Reinforce the pivot end of a grab jaw's side plates, on their outer faces; 240 pieces a year. Origin at the pivot, x outward, y up.

The side plate is 30 mm thick. A pivot tube of 80 mm outside diameter passes through it and stands out 89 mm. The plate's edge runs round the pivot at 55 mm radius. Below, it turns down at x 14 toward a belly plate whose upper face is an arc of radius 605 about (175, −690), standing 16 mm out of the side plate. Above, the edge runs from the pivot through about (130, 60) and then climbs.

A ring, 96 mm across, will be welded to the tube and to your piece's outer face. Beyond it, 100 mm off the side plate, is a fixed cheek.

The tube presses on each plate with up to 110 kN, in changing directions. Rubble rubs here.

Only 15 mm of side plate surrounds the tube, so 110 kN pulls on 2 × 446 mm²: 123 MPa, over and over, beside a weld. A 15 mm doubler adds 2 × 163 mm² and brings this to 90 MPa. It also widens the tube's seat from 30 to 45 mm, so the tube tilts less in the plate.

The 80.3 mm hole slips over the tube. Round the pivot the edge has a 51 mm radius, 4 mm inside the side plate's, for the weld, and still backs the 96 mm ring. The lower edge follows the belly plate with a gap of 0.4 mm.

The doubler runs on to about x 313 and narrows on the way, so the load passes into the side plate over a length and not at one line. Wear steel of 450 HB stands the rubble. It is laser-cut and welded with preheat.

The part in FreeCAD (millimetres):

```python
"""Root doubler."""

import math
import FreeCAD as App
import Part
from FreeCAD import Vector

WELD_PLAY = 0.3
DOUBLER_T = 15
BELLY_R = 580
BELLY_T = 25
TUBE_D = 80
ROOT_R = 55
HEEL = 14
BELLY_CENTRE = (175, -690)


def heel_point(x, depth):
    return Vector(x, BELLY_CENTRE[1] + math.sqrt((BELLY_R + depth) ** 2 - (x - BELLY_CENTRE[0]) ** 2), 0)


root, seat = ROOT_R - 4, BELLY_T + 0.4
top, bottom = Vector(0, root, 0), Vector(0, -root, 0)
step = Vector(HEEL + 4, -root, 0)
heel, belly_end = heel_point(HEEL + 4, seat), heel_point(295, seat)
nose, shoulder = Vector(332, -42, 0), Vector(140, 58, 0)

outline = Part.Wire([
    Part.Arc(top, Vector(-root, 0, 0), bottom).toShape(),
    Part.LineSegment(bottom, step).toShape(),
    Part.LineSegment(step, heel).toShape(),
    Part.Arc(heel, heel_point(150, seat), belly_end).toShape(),
    Part.LineSegment(belly_end, nose).toShape(),
    Part.LineSegment(nose, shoulder).toShape(),
    Part.LineSegment(shoulder, top).toShape(),
])
doubler = Part.Face(outline).extrude(Vector(0, 0, DOUBLER_T))

# Round the upright edges at the corners
for corner, rounding in ((step, 10), (heel, 12), (nose, 42), (shoulder, 20)):
    middle = corner + Vector(0, 0, DOUBLER_T / 2)
    edges = [e for e in doubler.Edges if (e.CenterOfMass - middle).Length < 0.01]
    doubler = doubler.makeFillet(rounding, edges)

doubler = doubler.cut(Part.makeCylinder((TUBE_D + WELD_PLAY) / 2, DOUBLER_T))

result = doubler
Part.show(result)
```
